A contact unit for live busway is split on a plane through its vertical axis; design the rear half. Heights count from the busway's underside. The unit rises crosswise through a 56 mm slot with 5 mm lips, then turns 90 degrees clockwise, seen from below. At home this half must hang 263 N on the rear lip. Offered backwards, it must strike a rib on the opposite lip, 38 mm from the axis, before 30 degrees of turn.

Three contacts end 3 mm in front of the axis at heights 29, 54 and 96, offset 9 and 2.5 mm right and 4 mm left, seen from the front. Their tails are 14 × 3.04 mm, with a 7.5 mm round lead joint in the middle, which alone reaches further, to 3.75 mm behind the axis. The front half has 2 mm tongues along its side walls and shares six 3.5 × 22 mm screws, 15.5 mm off the axis at heights 12, 54 and 108. Below are a 5.4 mm keyway reaching 21.7 mm and an M32 × 1.5 locknut, which bears 4.7 mm below the busway's underside. Three 3.3 mm leads pass down through the neck. 3,000 a year.

An ear does both jobs at the lips. It reaches 42 mm from the axis, so it lies over the rear lip at home, and backwards it meets the rib after about 19 degrees. With draft its underside is 5.4 mm up at the lip's edge, and a 1.2 mm ramp on the leading edge draws the unit up as it turns. With 263 N at 12 mm from the root, a section 37.5 × 3.2 mm sees 263 × 12/(37.5 × 3.2²/6) = 49 MPa, which PA6-GF30 bears.

It is injection moulded without slides, parted on the axis so that the neck carries half the thread. Walls are 2.5 mm.

Two forked posts hold each contact's tail. They stand at least 8.6 mm apart, so the 7.5 mm lead joint fits between them, and their slots have a lead-in because all three tails enter together when the halves close. Grooves take the front half's tongues. The neck's key is 5 mm wide, for its own keyway.

CAD program (CadQuery, mm):

```python
"""Paddle rear: the contact unit's rear half. Its axis is z, and z = 0 is the busway's underside. Its back points to -y, so what lies right, seen from the front, is at -x."""

from math import radians, sqrt, tan
import cadquery as cq

T = 1.52  # 16 gauge: two of the three keyed sheets that the locknut clamps; the third is SPRING_T thick
PLATE = 3.04  # 11 gauge: the blades, which are the contacts
SLOT_W, SLOT_LIP, POLARISING_RIB = 56, 5, 38
PADDLE_W = 46
PADDLE_H = 114
BEVEL = 11
WALL, RIB, DRAFT = 2.5, 1.8, 1
STEP_Z, STEP = 19, 0.6  # the bevelled corner is set back at the foot
PIN_D, PIN_H = 11, 9
JOURNAL_D, JOURNAL_H, SEAT_W = 44, SLOT_LIP + 1, 2.5  # turns between the busway's lips
CAM_L, CAM_Z = SLOT_W - 1, 2.5  # in the slot: two round corners centre the paddle as it turns, two square ones stop it at home
EAR_REACH, EAR_LEAD, EAR_TRAIL = POLARISING_RIB + 4, SLOT_W / 2 - 1, 11  # hangs the box on the rear lip; the wrong way round, it strikes the polarising rib before a blade meets a bar
EAR_Z, EAR_T, EAR_RAMP = SLOT_LIP + 0.1, 3.7, 1.2
NECK_D, NECK_PITCH, NECK_PLAY, NECK_BORE, NECK_L = 32, 1.5, 0.15, 25, 12  # moulded thread M32 x 1.5 - 6g, ISO 965
NECK_MIDDLE = NECK_D - 0.65 * NECK_PITCH  # its basic pitch diameter
NECK_WASHER = 1.2
REAR_KEY = 5
KEY_R = 21.5
KEY_H = 3
BOSS_X, BOSS_Z, BOSS_D, BORE_D, SEAT_Y = 15.5, (12, 54, 108), 7, 7.6, 10
PILOT_D = 2.8
PILOT_L = 15
PASS_D = 3.9
BLADE_PLACES = [(-4, 96), (2.5, 54), (9, 29)]  # line, neutral, ground, which leads in the turn; the busway's other phases aren't tapped
POST_T, POST_H, POST_PITCH, POST_GRIP, POST_LEAD = 2.4, 11, 11, 3.5, 1.2  # two forked posts hold each blade's tail
TONGUE_H, TONGUE_PLAY = 2, 0.05  # line up the halves and lap their seams
LEAD_LANES, LEAD_CLAMP = (-7, 0, 7), 3  # a web in the neck pinches the leads' insulation
BLADE_PLAY = 0.15
TAIL_Y = 3
SPRING_T = 0.46
KEYED_PLATE_Z = -SPRING_T - 2 * T
NECK_NUT_Z = KEYED_PLATE_Z - NECK_WASHER


def bevel_plane(inset):
    """The paddle's bevelled corner; the normal points out of the paddle."""
    reach = (PADDLE_W - BEVEL) / 2 - inset / sqrt(2)
    return cq.Plane(origin=(-reach, -reach, 0), xDir=(1, -1, 0), normal=(-1, -1, 0))


def beyond_bevel(inset):
    """All that lies outside the bevelled corner."""
    return cq.Workplane(bevel_plane(inset)).rect(4 * PADDLE_W, 4 * PADDLE_H).extrude(PADDLE_W)


def paddle_body(inset, profile):
    """Half the paddle's outside or, set in by the wall, its room: the bevelled block, and the round parts from their profile."""
    block = (
        cq.Workplane("XZ")
        .center(0, (JOURNAL_H + PADDLE_H) / 2)
        .rect(PADDLE_W - 2 * inset, PADDLE_H - JOURNAL_H - 2 * inset)
        .extrude(PADDLE_W / 2 - inset, taper=DRAFT)
        .cut(beyond_bevel(inset))
        .edges()
        .filter(lambda e: e.Center().y < -1)
        .fillet(0.8)
    )
    turned = cq.Workplane("XZ").polyline(profile).close().revolve(180, (0, 0, 0), (0, -1, 0))
    return block.union(turned)


def paddle_outside():
    neck, seat, journal, pin, top = (NECK_D - NECK_PLAY) / 2, NECK_D / 2 + SEAT_W, JOURNAL_D / 2, PIN_D / 2, PADDLE_H + PIN_H
    return paddle_body(0, [(0, -NECK_L), (neck - 1, -NECK_L), (neck, 1 - NECK_L), (neck, 0), (seat, 0), (journal, 0.4), (journal, 2 * JOURNAL_H), (pin, 2 * JOURNAL_H), (pin, top - 1.2), (pin - 1, top - 0.3), (0, top)])


def paddle_room():
    bore, journal, pin, top = NECK_BORE / 2, JOURNAL_D / 2 - WALL, PIN_D / 2 - WALL, PADDLE_H + PIN_H - WALL
    body = paddle_body(WALL, [(0, -NECK_L), (bore, -NECK_L), (bore, WALL - 0.3), (journal, WALL + 0.3), (journal, 2 * JOURNAL_H), (pin, 2 * JOURNAL_H), (pin, top - 0.5), (0, top)])
    cam = cq.Workplane("XY", origin=(0, 0, CAM_Z + WALL)).circle(CAM_L / 2 - WALL).extrude(JOURNAL_H)
    return body.translate((0, 0, CAM_Z - JOURNAL_H)).intersect(cam).union(body)  # it runs on down into the cam


def paddle_screw_holes():
    """Wells and clearance holes on one side, pilot holes on the other."""
    inward = cq.Vector(0, -1, 0)
    holes = cq.Workplane("XY")
    for z in BOSS_Z:
        holes = (
            holes.union(cq.Solid.makeCone(BORE_D / 2 - 0.2, BORE_D / 2 + 0.3, EAR_REACH - SEAT_Y, cq.Vector(BOSS_X, -SEAT_Y, z), inward))
            .union(cq.Solid.makeCone(PASS_D / 2 - 0.1, PASS_D / 2, SEAT_Y, cq.Vector(BOSS_X, 0, z), inward))
            .union(cq.Solid.makeCone(PILOT_D / 2 + 0.05, PILOT_D / 2 - 0.1, PILOT_L, cq.Vector(-BOSS_X, 0, z), inward))
        )
    return holes


def paddle_tongues(play):
    """Along the inner half of both side walls, from the parting toward -y; with play, their grooves."""
    return (
        cq.Workplane("XZ")
        .center(0, (JOURNAL_H + PADDLE_H) / 2)
        .rarray(PADDLE_W - 1.5 * WALL - 2 * play, 1, 2, 1)
        .rect(WALL / 2 + 4 * play, PADDLE_H - JOURNAL_H - WALL + 2 * play)
        .extrude(TONGUE_H + 4 * play, taper=3 * DRAFT)
    )


def turning_outline(width, length):
    """Two opposite corners are rounded about the middle: it turns a quarter in the busway and no further."""
    x, r = width / 2, length / 2
    y, middle = sqrt(r**2 - x**2), sqrt(r**2 - (x / 2) ** 2)
    return (
        cq.Workplane("XY")
        .moveTo(0, r)
        .lineTo(x, r)
        .lineTo(x, -y)
        .threePointArc((x / 2, -middle), (0, -r))
        .lineTo(-x, -r)
        .lineTo(-x, y)
        .threePointArc((-x / 2, middle), (0, r))
        .close()
        .extrude(PADDLE_H)
        .edges("|Z")
        .filter(lambda e: abs(e.Center().x) > 1)
        .fillet(1.5)
    )


def paddle_ledge(corners, plan, draft):
    """A ledge on the paddle's foot, from its section at the parting and its plan."""
    return (
        cq.Workplane("XZ")
        .polyline(corners)
        .close()
        .extrude(EAR_REACH + 1, taper=draft)
        .intersect(plan)
        .cut(paddle_room())
    )


def thread_groove(middle, root, mouth, turns):
    """A 60 degree groove of the neck's thread, from +x on. It is half a pitch wide at the pitch diameter, middle; root and mouth count outward from there."""
    side = [(middle / 2 + out, NECK_PITCH / 4 + way * abs(out) * tan(radians(30))) for out, way in ((root, -1), (mouth, 1))]
    helix = cq.Wire.makeHelix(NECK_PITCH, turns * NECK_PITCH, NECK_D / 2)
    return (
        cq.Workplane("XZ")
        .polyline([(r, -z) for r, z in side] + side[::-1])
        .close()
        .sweep(cq.Workplane(obj=helix), isFrenet=True)
    )


def flared_block(x, z, width, height, depth, draft):
    """A block from the parting toward -y, widening by its draft."""
    spread = 2 * depth * tan(radians(draft))
    return (
        cq.Workplane("XZ", origin=(x, 0, z))
        .rect(width, height)
        .workplane(offset=depth)
        .rect(width + spread, height + spread)
        .loft(ruled=True)
    )


def paddle_inside():
    """The web, the screw bosses and the walls of the screw wells."""
    half, inner = PADDLE_W / 2, PADDLE_W / 2 - WALL

    # the web that clamps the leads
    lanes = (
        cq.Workplane("XY", origin=(0, 0, -WALL))
        .pushPoints([(x, 0) for x in LEAD_LANES])
        .circle(LEAD_CLAMP / 2)
        .extrude(2 * WALL)
    )
    inside = flared_block(0, 0, NECK_BORE + 1, WALL, NECK_BORE / 2 + 0.5, DRAFT).cut(lanes)

    # screw bosses: the top ones are tied to the roof, the others to the side walls
    depth, draft = inner + 1, 0.6 * DRAFT
    foot = BOSS_D / 2 + depth * tan(radians(draft))
    for x in (-BOSS_X, BOSS_X):
        for z in BOSS_Z:
            inside = inside.union(cq.Solid.makeCone(BOSS_D / 2, foot, depth, cq.Vector(x, 0, z), cq.Vector(0, -1, 0)))
        for z in BOSS_Z[:-1]:
            inside = inside.union(flared_block(x / BOSS_X * inner, z, BOSS_D - WALL, RIB, depth, draft))
        inside = inside.union(flared_block(x, PADDLE_H - WALL, BOSS_D - WALL, WALL, depth, draft))

    # round the screw wells
    width, depth = BORE_D + 2 * RIB, half - SEAT_Y + 1
    spread = 2 * depth * tan(radians(DRAFT))
    for z in BOSS_Z:
        well = (
            cq.Workplane("XZ", origin=(1.5 * BOSS_X, WALL - SEAT_Y, z))
            .slot2D(BOSS_X + width, width)
            .workplane(offset=depth)
            .slot2D(BOSS_X + width + spread, width + spread)
            .loft(ruled=True)
        )
        inside = inside.union(well)
    return inside.intersect(paddle_outside())


def paddle_half(key, phase):
    """What the halves share; each lies at -y of the parting. phase: of its share of the thread, in turns."""
    half = PADDLE_W / 2
    groove = thread_groove(NECK_MIDDLE - NECK_PLAY, -0.4, 0.55, 200 / 360).rotate((0, 0, 0), (0, 0, 1), 170)
    paddle = paddle_outside()
    for turn in range(7):
        paddle = paddle.cut(groove.translate((0, 0, NECK_NUT_Z + (phase - turn - 10 / 360) * NECK_PITCH)))
    key_block = cq.Workplane("XZ").center(0, (1 - KEY_H) / 2).rect(key, KEY_H + 1).extrude(KEY_R)
    step = cq.Workplane(bevel_plane(STEP)).rect(2 * BEVEL, 2 * STEP_Z).extrude(2 * STEP)
    cam = paddle_ledge([(-half, CAM_Z), (half, CAM_Z), (half, JOURNAL_H + 1), (-half, JOURNAL_H + 1)], turning_outline(PADDLE_W, CAM_L), DRAFT)
    return paddle.union(key_block).cut(paddle_room()).union(paddle_inside()).cut(step).union(cam)


root, tip, gap = PADDLE_W / 2 - WALL + 0.5, TAIL_Y + POST_GRIP, PLATE / 2 + BLADE_PLAY
fork = [(TAIL_Y - 2 * BLADE_PLAY, gap), (tip - 1.5 * POST_LEAD, gap), (tip, gap + POST_LEAD)]
ear = [(-EAR_TRAIL, EAR_Z), (EAR_LEAD - 4 * EAR_RAMP, EAR_Z), (EAR_LEAD, EAR_Z + EAR_RAMP), (EAR_LEAD, EAR_Z + EAR_T), (-EAR_TRAIL, EAR_Z + EAR_T)]  # its ramp draws the box up
plan = cq.Workplane("XY").rect(2 * EAR_LEAD, 2 * EAR_REACH).extrude(PADDLE_H).edges("|Z").fillet(2)

# seen from the front, as the blades' places are, so x runs the other way
posts = (
    cq.Workplane(cq.Plane(origin=(0, -root, 0), xDir=(-1, 0, 0), normal=(0, 1, 0)))
    .pushPoints([(x + side * POST_PITCH / 2, z) for x, z in BLADE_PLACES for side in (-1, 1)])
    .rect(POST_T, POST_H)
    .extrude(root + tip, taper=0.6 * DRAFT)
)
for x, z in BLADE_PLACES:
    posts = posts.cut(
        cq.Workplane("YZ", origin=(-PADDLE_W, 0, z))
        .polyline([(y, -w) for y, w in fork] + fork[::-1])
        .close()
        .extrude(2 * PADDLE_W)
    )
posts = posts.cut(beyond_bevel(WALL / 2))

paddle = (
    paddle_half(REAR_KEY, 0.5)
    .union(paddle_ledge(ear, plan, 0.6 * DRAFT))
    .union(posts)
    .cut(paddle_tongues(TONGUE_PLAY))
    .cut(paddle_screw_holes())
)

result = paddle
```
